A cradle tilts on a frame inside a vacuum load lock, and its metal stops need a landing face that sheds no particles and can be renewed. There are three places per unit. In two, a flat hook 12 mm wide lands with up to 345 N. In the third, the 4 mm flat tip of an M6 screw rests with up to 210 N.

Each seat is a flat aluminium face with a reamed 5 mm hole square to it. In the first two the hole is 7.5 deep and open at the back. In the third it is 8 deep and blind, with a 2 mm side vent centred 6.5 below the face. The landing plane lies 3 mm above the seat's face. At the hooks there is room 14 mm across.

Conditions: 1e-5 mbar, 15 to 60 °C. We need 450 a year.

The button has to cushion metal on metal in vacuum, so I turn it from PEEK, which outgasses little and needs no grease.

The head is 3 high, as the landing plane asks, and 10 in diameter. Its flat is 9.4 across inside the 0.3 edge chamfer. The hook then presses with 345 / 69 = 5 MPa and the screw's tip with 210 / 12.6 = 17 MPa, both far below what PEEK bears.

The stem is 5.04 in diameter, a 0.04 press in the reamed hole, so no screw or glue is needed. It is 6 long. That leaves 2 free at the bottom of the blind hole, where the side vent opens, so the button itself can stay solid. A 0.3 chamfer leads the stem in.

Stem and underside of the head are turned in one chucking, which keeps them square. The head is then faced to height.

The model, in build123d:

```python
"""Stop button. One under the M6 screw's tip, and one where each hook lands."""

from build123d import *

BUSH_PRESS = 0.04
STOP_BUTTON = ((10, 3), (5, 6))


def outline(*corners):
    """A closed outline; a third number rounds its corner."""
    points = [c[:2] for c in corners]
    clockwise = sum(a[0] * b[1] - a[1] * b[0] for a, b in zip(points, points[1:] + points[:1])) < 0
    with BuildSketch() as sketch:
        Polygon(*(points[::-1] if clockwise else points), align=None)
        for u, v, radius in (c for c in corners if len(c) == 3):
            fillet(sketch.vertices().sort_by_distance((u, v, 0))[0], radius)
    return sketch.sketch


def stepped(*steps, bore_d=0, lead=0.3):
    """The half section of a turned piece: (diameter, length) from z = 0 up, with a lead-in at both ends."""
    corners, z = [], 0
    for d, length in steps:
        corners += [(d / 2, z), (d / 2, z + length)]
        z += length
    first, last = corners[0][0], corners[-1][0]
    return Plane.XZ * outline((bore_d / 2, 0), (first - lead, 0), (first, lead), *corners[1:-1], (last, z - lead), (last - lead, z), (bore_d / 2, z))


def pressed_button(head, stem, vent=0):
    """A landing face that is pressed into a reamed hole, and can be renewed; origin under its head."""
    with BuildPart() as button:
        revolve(Pos(0, 0, -stem[1]) * stepped((stem[0] + BUSH_PRESS, stem[1]), head, bore_d=vent), Axis.Z)
    return button.part


result = pressed_button(*STOP_BUTTON)
```
